The last gear of a miniature servo carries the horn, works the stops and turns the sensor shaft, at 0.108 N m in a stall. Datum is its axis and the roof's underside, z up: a ten-tooth pinion (module 0.25, 27.5 degrees, profile shift 0.28, tip 3.08 mm) drives it at 2.4 : 1 from 4.3 mm away at 180 degrees, z = -2.8 to -0.12, with another gear's hub below z = -2.72 and walls 3.33 mm from the axis. The roof has a 3.03 mm bearing bore up to z = 1.75, a 248 degree stop recess centred on 180 degrees (radius 2.74 to z = 0.4, then narrowing to 2.23 at 1.12), and between its ends an arc of radius 1.5 to 2.05 that hangs 0.7 mm; travel is 94 degrees each way. A 1 mm shaft enters to z = -0.1, with a flat 0.3 mm from its axis toward 0 degrees above z = -2, and the horn, with a 15-tooth spline 2.9 mm across, sits from z = 1.95 under a 1.2 mm screw; 100,000 yearly.

Tooth load decides the material: 0.108 N m at a 3.04 mm pitch radius is 36 N, so the gear is moulded in PA6-GF30 with 24 teeth and a face 2.58 mm wide. Gear, stop, journal and spline in one piece leave no joint between the teeth and the horn's seat.

A 60 degree lug stands on the wheel, because the 248 degree recess less 188 of travel leaves just that. Over the other 300 degrees a groove 0.7 mm deep clears the hanging arc, and its ends meet the arc at the same angle as the lug meets the roof.

The 3 mm journal leads up to the 15-tooth spline. At the spline's 2.5 mm root, round a 1 mm screw pilot, stall gives about 36 MPa in shear.

The shaft's bore is only 0.01 mm tight, since glass-filled nylon stretches little. The flat carries the turn and sets the angle, while 0.65 mm of round bore below it centres the shaft. A 45 degree lead-in at the top helps the horn on.

The model, in build123d:

```python
"""Output gear, about its own axis. z = 0 is the wheel's lower face, 2.65 mm below the roof's underside; constants such as ROOF and HORN_Z are heights above the servo's underside."""

import math
from build123d import *

def polar(radius, degrees, about=(0, 0)):
    return about[0] + radius * math.cos(math.radians(degrees)), about[1] + radius * math.sin(math.radians(degrees))


WALL = 0.6
PLAY = 0.05
LEAD_IN = 0.15
ROOF = 16.7  # underside of the top section's roof
HORN_SCREW_PILOT = 1
MOTOR_CENTRES, SHORT_CENTRES, OUTPUT_CENTRES = 2.66, 3.85, 4.3
MOTOR_ANGLE, SHORT_ANGLE = 153, 196  # of the motor from the short pin, and of the short pin from the gear pin
STAGES = [
    (0.14, 25, 8, 30, 0.35, 1.46, 4.4, MOTOR_CENTRES, MOTOR_ANGLE),
    (0.14, 25, 10, 45, 0.3, 1.74, 6.48, SHORT_CENTRES, SHORT_ANGLE),
    (0.18, 25, 13, 34, 0.4, 2.8, 6.46, OUTPUT_CENTRES, 180),
    (0.2, 27.5, 13, 30, 0.25, 3.06, 6.26, OUTPUT_CENTRES, 0),
    (0.25, 27.5, 10, 24, 0.28, 3.08, 6.48, OUTPUT_CENTRES, 180),
]
TIP_CLEARANCE, BACKLASH = 0.04, 0.02
FLANK_SPARE = 0.1  # modules of involute below the lowest point of contact
OUTPUT_PRESS = 0.01  # of the output gear on its shaft: glass-filled nylon bears little stretch, and the flat carries the turn
GAP = 0.15
END_PLAY = 0.07
GATE_RADIUS, GATE_WELL, GATE_SINK = 1.4, 0.8, 0.12  # each wheel's gate is sunk below its face
DECK_TOP = 10.9
PAD = 0.1
SECOND_FACE = 0.45
THIRD_FACE = 0.75
FOURTH_FACE = 1.4
SECOND_Z = DECK_TOP + PAD
THIRD_Z = SECOND_Z + SECOND_FACE + GAP
FOURTH_Z = THIRD_Z + THIRD_FACE + GAP
OUTPUT_Z = FOURTH_Z + FOURTH_FACE + GAP
OUTPUT_FACE = ROOF - END_PLAY - OUTPUT_Z
JOURNAL_D, GROOVE_D, GROOVE_DEPTH = 3, 4.2, 0.7  # of the output gear
LUG_ANGLE, LUG_D, LUG_SHOULDER, LUG_TOP_D, LUG_TOP = 60, 5.35, 17.1, 4.4, 17.75  # the stop lug, which follows the slope of the boss above it
SPLINE_TEETH, SPLINE_D, SPLINE_ROOT, SPLINE_LAND, SPLINE_LENGTH = 15, 2.9, 2.5, 0.17, 1.8
HORN_Z = 18.65
SHAFT_D = 1
SHAFT_TOP = 16.6
SHAFT_FLAT, FLAT_Z = 0.3, 14.7  # from the axis; the flat is longer than the round seat below it, so it enters the output gear first
BASE = (Align.CENTER, Align.CENTER, Align.MIN)


def level(z):
    return Plane.XY.offset(z)


def involute(angle):
    return math.tan(angle) - angle


def gear_outline(module, alpha, teeth, shift, root, foot, tip, turn):
    """Involute teeth, each flank as one arc from foot to tip, with a full round root; the first tooth points along turn."""
    pitch = module * teeth / 2
    base = pitch * math.cos(alpha)
    thickness = module * (math.pi / 2 + 2 * shift * math.tan(alpha)) - BACKLASH / 2

    def half(radius):
        return math.degrees(thickness / (2 * pitch) + involute(alpha) - involute(math.acos(base / radius)))

    with BuildLine() as tooth:
        flank = ThreePointArc(*[polar(r, half(r)) for r in (foot, (foot + tip) / 2, tip)])
        normal, gap = (flank % 0).rotate(Axis.Z, 90), Vector(polar(1, 180 / teeth))
        rounding = (root * normal.dot(gap) - normal.dot(flank @ 0)) / (1 - normal.dot(gap))
        stem = Line(flank @ 0, gap * (root + rounding) - normal * rounding)
        mirror(about=Plane.XZ)
        Line(flank @ 1, polar(tip, -half(tip)))
        ThreePointArc(stem @ 1, gap * root, Vector((stem @ 1).X, -(stem @ 1).Y).rotate(Axis.Z, 360 / teeth))
    with BuildSketch() as outline:
        make_face([edge.rotate(Axis.Z, turn + 360 * k / teeth) for k in range(teeth) for edge in tooth.edges()])
    return outline.sketch


def stage_outline(stage, wheel):
    """The pinion or the wheel of a stage. Root and foot follow from the other's tip, and the wheel's shift from the centres; a tooth of the pinion faces a gap."""
    module, angle, *counts, shift, pinion_tip, wheel_tip, centres, way = STAGES[stage]
    alpha, tips = math.radians(angle), (pinion_tip / 2, wheel_tip / 2)
    bases = [module * teeth / 2 * math.cos(alpha) for teeth in counts]
    working = math.acos(sum(bases) / centres)
    if wheel:
        shift = (involute(working) - involute(alpha)) * sum(counts) / (2 * math.tan(alpha)) - shift
    own, other = (1, 0) if wheel else (0, 1)
    roll = centres * math.sin(working) - math.sqrt(tips[other] ** 2 - bases[other] ** 2) - FLANK_SPARE * module
    turn = way + (180 / counts[own] if wheel else 180)
    return gear_outline(module, alpha, counts[own], shift, centres - tips[other] - TIP_CLEARANCE, math.hypot(bases[own], roll), tips[own], turn)


def spline_outline(z, tight=0):
    """Teeth with flanks of 30 degrees; tight is on the diameter."""
    tip, root = (math.degrees(SPLINE_LAND / d) for d in (SPLINE_D, SPLINE_ROOT))
    pitch = 360 / SPLINE_TEETH
    tooth = [(SPLINE_ROOT, root - pitch / 2), (SPLINE_D, -tip), (SPLINE_D, tip), (SPLINE_ROOT, pitch / 2 - root)]
    with BuildSketch(level(z)) as spline:
        Polygon(*[polar(d / 2, k * pitch + angle) for k in range(SPLINE_TEETH) for d, angle in tooth], align=None)
        if tight:
            offset(amount=-tight / 2, kind=Kind.INTERSECTION)
    return spline.sketch


def ring_sector(z, inner, outer, middle, angle):
    with BuildSketch(level(z)) as sector:
        with BuildLine():
            arcs = [CenterArc((0, 0), d / 2, middle - angle / 2, angle) for d in (inner, outer)]
            for end in (0, 1):
                Line(arcs[0] @ end, arcs[1] @ end)
        make_face()
    return sector.sketch


def bore(d, z_mouth, z_end, lead_in=LEAD_IN):
    """A round hole along z with a lead-in at its mouth, as a solid to subtract."""
    way = math.copysign(lead_in, z_end - z_mouth)
    with BuildPart() as hole:
        with BuildSketch(Plane.XZ):
            Polygon((0, z_mouth), (d / 2 + lead_in, z_mouth), (d / 2, z_mouth + way), (d / 2, z_end), (0, z_end), align=None)
        revolve(axis=Axis.Z)
    return hole.part


def keyed_bore(d, flat, z_flat, z_end, tight):
    """A tight bore from z = 0 whose flat, toward +x, begins at z_flat with a ramp, as a solid to subtract."""
    ramp = d / 2 + PLAY - flat
    with BuildPart() as hole:
        add(bore(d - tight, 0, z_end, PLAY))
        with BuildSketch(Plane.XZ):
            Polygon((d / 2 + PLAY, z_flat), (d, z_flat), (d, z_end), (flat - tight / 2, z_end), (flat - tight / 2, z_flat + ramp), align=None)
        extrude(amount=d, both=True, mode=Mode.SUBTRACT)
    return hole.part


def lug_sweep(angle, play=0):
    """The stop lug's section, swept through that angle about the output axis and centred toward -x."""
    rim, crest, foot, top = LUG_D / 2 + play, LUG_TOP_D / 2 + play / 2, ROOF - END_PLAY, LUG_TOP + play
    with BuildPart() as lug:
        with BuildSketch(Plane.XZ.rotated((0, 0, 180 - angle / 2))):
            Polygon((SPLINE_ROOT / 2, foot), (rim, foot), (rim, LUG_SHOULDER), (crest, top), (SPLINE_ROOT / 2, top), align=None)
        revolve(axis=Axis.Z, revolution_arc=angle)
    return lug.part


def gate_well(z=0, way=1):
    with BuildPart() as well:
        with Locations((GATE_RADIUS, 0, z)):
            add(bore(GATE_WELL - GATE_SINK, 0, way * GATE_SINK, GATE_SINK / 2))
    return well.part


spline_z = HORN_Z - OUTPUT_Z - PLAY
top = HORN_Z + SPLINE_LENGTH - OUTPUT_Z
with BuildPart() as gear:
    extrude(stage_outline(4, wheel=True), amount=OUTPUT_FACE, dir=(0, 0, 1))
    # Groove for the top section's arc; the stop lug stands on what is left of it
    extrude(ring_sector(OUTPUT_FACE, JOURNAL_D, GROOVE_D, 0, 360 - LUG_ANGLE), amount=GROOVE_DEPTH, dir=(0, 0, -1), mode=Mode.SUBTRACT)
    with Locations((0, 0, -OUTPUT_Z)):
        add(lug_sweep(LUG_ANGLE))
    with Locations((0, 0, OUTPUT_FACE)):
        Cylinder(JOURNAL_D / 2, spline_z - OUTPUT_FACE, align=BASE)
    extrude(spline_outline(spline_z), amount=top - spline_z)
    with BuildSketch(Plane.XZ):  # lead-in for the horn
        Polygon((SPLINE_ROOT / 2 - PLAY, top), (JOURNAL_D / 2, top), (JOURNAL_D / 2, top - (JOURNAL_D - SPLINE_ROOT) / 2 - PLAY), align=None)
    revolve(axis=Axis.Z, mode=Mode.SUBTRACT)
    add(bore(HORN_SCREW_PILOT, top, SHAFT_TOP + WALL - OUTPUT_Z), mode=Mode.SUBTRACT)
    # The shaft's round part carries the side load and its flat the turn; its end stops on the floor of the bore
    add(keyed_bore(SHAFT_D, SHAFT_FLAT, FLAT_Z - OUTPUT_Z, SHAFT_TOP - OUTPUT_Z, OUTPUT_PRESS), mode=Mode.SUBTRACT)
    add(gate_well(), mode=Mode.SUBTRACT)

result = gear.part
```
